A miniature air cylinder needs its rear end closed by a removable part that also stops the piston's return. Depths run forward from the body's rear face.

- Circlip: its front face lies 1.2 mm deep; it bears on a ring from about 5.9 mm diameter outward.
- Body hole: 7 mm as far as 1.3 mm deep, then a 20° cone from 6.76 to 6 mm, then a 6 mm seat from 2.3 to 3.3 mm.
- An air groove follows from 3.3 to 4.1 mm and must stay partly open to the bore.
- The piston's 4 mm boss lands 3.8 mm deep, with a 530 N blow.
- Seal: O-ring 4.6 × 0.8 mm.
- Air at 8 bar, proof 12 bar; −10 to +60 °C.
- The part needs some inward play while the circlip is fitted, and must not go in backwards.
- 5,000 pieces a year, one per cylinder.

Every face is round about one axis, so the cover is turned from 6061-T6 bar and anodised. It is 2.6 mm long, which fills the space from circlip to piston stop and leaves 0.3 mm of the air groove open.

The front is a 5.96 mm plug. Its groove, 4.75 mm in diameter and 1 mm wide, squeezes the O-ring from 0.8 to about 0.63 mm, or 22 %.

Behind it the plug widens on a 20° cone to a 6.6 mm head, which gives the circlip a face to bear on. The cone stops 0.15 mm short of the body's, or about 0.1 mm after coating, so the cover can be pushed inward while the ring goes in. The head cannot enter the 6 mm seat, so a reversed cover stands out too far for the ring.

The middle stays solid for the piston's blow: 530 / (π × 4.75 × 1.15) = 31 MPa in shear behind the groove.

CAD program (build123d, mm):

```python
"""Rear cover. A plug with a conical head, which goes in only one way round. Origin: the inner face, with z pointing forward to the piston.

Unlike the brief's, the depths here run back from the front face of the body, which is 19.5 mm long."""

import math
from build123d import *

BORE = 6
SEAL_ANGLE = 20
SEAL_SLOPE = math.tan(math.radians(SEAL_ANGLE))
LENGTH = 19.5
EDGE_BREAK = 0.1
COAT_ROOM = 0.03  # for the hard anodising, which closes a hole by 0.025
SEAT_LEAD_IN = 1  # also the cover's inward stop
CLIP_GROOVE_WIDTH = 0.7
CLIP_EDGE = 0.6
COVER = BORE - 0.04
COVER_HEAD = 6.6
COVER_LENGTH = 2.6
COVER_PLAY = 0.15  # along the bore
COVER_LAND = 0.45
COVER_GROOVE = 4.75
COVER_GROOVE_WIDTH = 1
CLIP_THICKNESS = 0.6
CLIP_DEPTH = LENGTH - CLIP_EDGE
SEAT_MOUTH_DEPTH = CLIP_DEPTH - CLIP_GROOVE_WIDTH
SEAT_END_DEPTH = SEAT_MOUTH_DEPTH - SEAT_LEAD_IN
COVER_DEPTH = CLIP_DEPTH - CLIP_THICKNESS - COVER_LENGTH
COVER_CONE_START = SEAT_END_DEPTH + COVER_PLAY - (BORE + COAT_ROOM - COVER) / 2 / SEAL_SLOPE - COVER_DEPTH
COVER_CONE_END = COVER_CONE_START + (COVER_HEAD - COVER) / 2 / SEAL_SLOPE

with BuildPart() as cover:
    with BuildSketch(Plane.XZ):
        with BuildLine():
            Polyline((0, 0), (COVER / 2 - EDGE_BREAK, 0), (COVER / 2, -EDGE_BREAK), (COVER / 2, -COVER_CONE_START),
                     (COVER_HEAD / 2, -COVER_CONE_END), (COVER_HEAD / 2, -COVER_LENGTH), (0, -COVER_LENGTH), close=True)
        make_face()
        with Locations((COVER_GROOVE / 2, -COVER_LAND)):
            Rectangle(COVER, COVER_GROOVE_WIDTH, align=(Align.MIN, Align.MAX), mode=Mode.SUBTRACT)
    revolve(axis=Axis.Z)

result = cover.part
```
